Inside a tubular gas purifier, two beds of granules stand on a mesh disc, 97.3 mm across and 1.7 mm thick. Your part carries that mesh and lets the gas through. Its top face is the datum.

It is fixed inside a tube of 97.6 mm bore with a wall only 2 mm thick, which must stay round. Welders reach it from below. A filter's end lies 8 mm under the datum on the axis, and the part must never touch it.

The beds weigh 19 N and a spring adds 160 N. A valve opened too fast can put 5 bar across the beds for a moment, always downward. That makes about 3.9 kN in all, spread over the bore. Normal flow is up to 120 standard l/min of very clean, dry gas, and activation heats everything to 370 °C. Yearly need: 1,000.

The fast-valve load sets the thickness. I use 6 mm 316L plate with 6 mm holes at 12 mm pitch, which leaves half the section. Taken as simply supported at the tube wall, it sees about 86 MPa under 3.9 kN. A 3 mm plate would see four times that and yield. The 6 mm plate leaves 2 mm to the filter.

The 37 holes give about 10 cm² of opening, and webs of at least 6 mm suit laser cutting. Tumbling takes off the burrs.

The plate is 92 mm across, with six lugs 16 mm wide reaching out to 97.2 mm. That leaves 0.2 mm per side for fitting. A 2 mm fillet weld under each lug gives about 135 mm² of throat, or 29 MPa at full load. Six short welds pull the thin tube out of round less than one continuous weld. Between the lugs, gas can also drain past the rim.

The part in build123d (millimetres):

```python
"""Bed support. A perforated plate that keeps the beds off the filter; its lugs are welded to the shell.

Z = 0 is the underside, and Z points up; the datum, the top face, is at Z = 6.
"""

from build123d import *

BODY_D = 101.6
WALL = 2  # as honed
BORE = BODY_D - 2 * WALL
SUPPORT_D, SUPPORT_T = 92, 6
LUGS, LUG_W, LUG_D = 6, 16, BORE - 0.4
VENT_D, VENT_PITCH, VENT_RINGS = 6, 12, 3
VENTS = [(0, 0)] + [tuple(p.position)[:2] for i in range(1, VENT_RINGS + 1) for p in PolarLocations(i * VENT_PITCH, 6 * i)]

with BuildPart() as support:
    with BuildSketch():
        Circle(SUPPORT_D / 2)
        with PolarLocations(SUPPORT_D / 2, LUGS):
            Rectangle(LUG_W, LUG_W)
        Circle(LUG_D / 2, mode=Mode.INTERSECT)
        with Locations(VENTS):
            Circle(VENT_D / 2, mode=Mode.SUBTRACT)
    extrude(amount=SUPPORT_T)

result = support.part
```
